- A lid under a drone's right wing that also carries the aileron servo, so that the two come out together.
- Datum: centre of the opening; x forward, y outboard, z up from the wing's lower skin (mm).
- Seat: recess 52.8 x 56.8, 1.2 deep, round an opening 38 x 48, the long side spanwise, its two inboard corners cut off by 15 at 45°. Screws of 2.2 mm on a 45 x 28 pattern.
- Servo: case 22.8 x 12.2, lying on its side from y -15.9 to 6.8 and centred at x 0. Its output axis points outboard at x -5.3, z 7.5. The ears' inner faces lie at y 0, with holes 27.8 apart.
- Arm: 3 thick and 5.4 wide, in the plane y 12.8. It points down out of the wing and swings 28° one way and 22° the other.
- Stall torque 0.4 N m on a 14 mm arm: 29 N in the pushrod.
- The hollow above is about 21 high. 40 a year, in sun and light rain.

The pushrod's 29 N and the servo's reaction, 0.4 / 0.0278 = 14 N at each ear, should end in one stiff piece. I print lid and posts together in ASA, flat on the bed, with the posts solid.

The lid is 52 x 56 mm and 1.2 mm thick, flush with the skin. Two posts rise beside the case with 0.25 mm of play, 7 mm deep behind the ears and 4 mm higher than the output axis. A 1.7 mm pilot, 6 mm deep, takes each ear's tapping screw. The posts stay 1 mm inside the opening's edges, and the case's inboard corners 0.5 mm inside the slanting ones, so the whole unit lifts straight in.

At 28° the arm's edge moves 7.5 x tan 28° + 2.7 / cos 28° = 7.0 mm from the middle where it passes the lid. The slot is 19 x 4.4 mm, which leaves at least 2.4 mm at each end and 0.7 mm on each flank, and keeps the opening to the rain small.

The model, in CadQuery:

```python
"""Right servo cover. Here y points inboard, opposite to the brief's datum."""

import cadquery as cq

BAY_SEAT = 1.2
SERVO_COVER = (52, 56)
SERVO_OPENING = (38, 48)
SERVO_COVER_SCREWS = (45, 28)
SERVO_CASE = (22.8, 12.2)
SERVO_NOSE = 6.1
SERVO_HOLES = 27.8
SERVO_MID = SERVO_NOSE - SERVO_CASE[0] / 2
HORN_Z = 11.3
HORN_T = 3
PILOT = 1.7  # for 2.2 tapping screws

WING_SERVO_Z = BAY_SEAT + 0.2 + SERVO_CASE[1] / 2

plate = (
    cq.Workplane("XY")
    .rect(*SERVO_COVER)
    .extrude(BAY_SEAT)
    .edges("|Z")
    .fillet(2)
)
screw_holes = (
    cq.Workplane("XY")
    .rarray(*SERVO_COVER_SCREWS, 2, 2)
    .circle(1.3)
    .extrude(BAY_SEAT)
)
horn_slot = (
    cq.Workplane("XY")
    .center(SERVO_MID, -(HORN_Z + HORN_T / 2))
    .rect(19, HORN_T + 1.4)
    .extrude(BAY_SEAT)
    .edges("|Z")
    .fillet(1)
)

post_inner = SERVO_CASE[0] / 2 + 0.25
post_outer = SERVO_OPENING[0] / 2 - 1
posts = (
    cq.Workplane("XY", origin=(0, 3.5, BAY_SEAT))
    .rarray(post_inner + post_outer, 1, 2, 1)
    .rect(post_outer - post_inner, 7)
    .extrude(WING_SERVO_Z + 4 - BAY_SEAT)
)
pilot_holes = (
    cq.Workplane("XZ", origin=(0, 0, WING_SERVO_Z))
    .rarray(SERVO_HOLES, 1, 2, 1)
    .circle(PILOT / 2)
    .extrude(-6)
)

result = plate.cut(screw_holes).cut(horn_slot).union(posts).cut(pilot_holes)
```
